Under the front of a riding mower attachment's footrest, a cross piece must carry the tread out from an upright root plate. With x outward from the machine's middle and z up from the ground, the root plate's face is at x 191 and spans z 178 to 316 at this place. The tread is a channel whose two 3 mm skirts, at x 229 to 232 and 400 to 403, rest on the piece at z 287; behind it the skirts reach down to z 250 and butt against its rear face. A frame beam lies 8 mm ahead of those skirt ends. The driver may put 1,000 N on the tread, shared by both skirts. The parts are welded together and used outdoors; with two footrests per machine, 400 are needed a year.

This is a short cantilever, so its depth follows the moment. It is laser-cut from 5 mm S235, which leaves 3 mm to the beam in front, then welded in and powder coated with the footrest.

At the root plate it is 92 mm deep, from z 195 to 287. The moment there is 500 x 39.5 + 500 x 210.5 = 125 Nm, which gives 18 MPa.

The lower edge then rises at about 45 degrees to z 250 and runs level to x 403, flush with the outer skirt. The level part is 37 mm deep, the same height as the skirt ends that are welded to it. It is weakest where it begins, at x 245: 500 N x 156.5 mm = 78 Nm over 1,141 mm³, or 69 MPa. That is well below the steel's yield of 235 MPa. A 10 mm radius eases the inner corner there.

The part in FreeCAD (millimetres):

```python
"""Foot brace, drawn flat: x runs outward from the machine's middle, y is the height above the ground, and the thickness is centred on z = 0."""

import FreeCAD as App
import Part
from FreeCAD import Vector

PLATE_T = 5
BEAM = 50
BEAM_Z = 237
BEAM_TOP = BEAM_Z + BEAM
WELL_X = 316
HITCH_X = 181
FOOT_X = HITCH_X + 2 * PLATE_T
TREAD_W = 174

points = [
    Vector(x, y, -PLATE_T / 2)
    for x, y in [
        (FOOT_X, 195),
        (245, 250),
        (WELL_X + TREAD_W / 2, 250),
        (WELL_X + TREAD_W / 2, BEAM_TOP),
        (FOOT_X, BEAM_TOP),
    ]
]
brace = Part.Face(Part.makePolygon(points + points[:1])).extrude(Vector(0, 0, PLATE_T))

corner = [
    e for e in brace.Edges if e.CenterOfMass.distanceToPoint(Vector(245, 250, 0)) < 0.01
]
brace = brace.makeFillet(10, corner)

result = brace
Part.show(result)
```
